Through a long slot in the front of a robot's tower, operators can see the pale steel panel at its back; this part gives them a dark background instead. The cabinet's top is 547 mm above the floor, so the slot is well below eye height: they look down through it, and level or upward only when they crouch. Heights count from the cabinet's top, and distances from the panel's inner face. The slot runs from 239 to 294 mm high, 178.5 mm away. A guard strip 110.5 mm away blocks the view up to 270. The arm's rail behind it is as high, and its rear edge is 84 mm away. Inside, the tower is 514 mm wide. Drive plates reach up to 266, starting 1.5 mm from the panel, and the roof is at 349.5. It bears no load in dry indoor air. Sixty are needed yearly.

Painting part of the panel would need masking, so a separate black sheet is simpler. ABS 1 mm thick is dark right through, light enough to hold with adhesive, and leaves 0.5 mm to the drive plates. It is cut by laser with no further work.

A level view just over the strip meets the panel at 270 mm, and a rising one meets it anywhere from there up to the roof. The sheet therefore runs up to 347 mm, 2.5 mm under the roof.

A view from above sets the lower edge. Just under the slot's top edge and over the rail, such a view falls 24 mm in 94.5 and meets the panel at 270 - 84 x 24 / 94.5 = 249 mm. A sheet that started just above the plates, at 267, would leave about 18 mm of pale steel in sight, so this one starts at 247 mm. It passes behind the drive plates, where the 0.5 mm left must also take the adhesive: a film of 0.2 mm at most.

Its width of 510 mm leaves 2 mm at each end, enough to place it by eye. The corners are rounded by 2 mm.

CAD program (OpenSCAD, mm):

```openscad
// Slot baffle. Heights (z) count from the cabinet's top; the panel's inner face is at y = 56.5, and the slot lies towards +y.

$fn = 96;

SHEET = 1.5;
TOWER_REAR = 55;
TOWER_H = 352;
TOWER_IN = TOWER_REAR + SHEET;
CHEEK_IN = 257;
BAFFLE_T = 1;
BAFFLE_LOW = 247;  // a view from above, over the arm's rail, meets the panel at 249

// Stands an XY profile up in XZ, with its extrusion from y towards +y.
module at_y(y, thickness) {
    translate([0, y + thickness, 0])
        rotate([90, 0, 0])
            linear_extrude(thickness)
                children();
}

// A rectangle between limits, with rounded corners.
module window(a0, a1, b0, b1, radius = 0) {
    offset(r = radius)
        translate([a0 + radius, b0 + radius])
            square([a1 - a0 - 2 * radius, b1 - b0 - 2 * radius]);
}

at_y(TOWER_IN, BAFFLE_T)
    window(2 - CHEEK_IN, CHEEK_IN - 2, BAFFLE_LOW, TOWER_H - 5, 2);
```
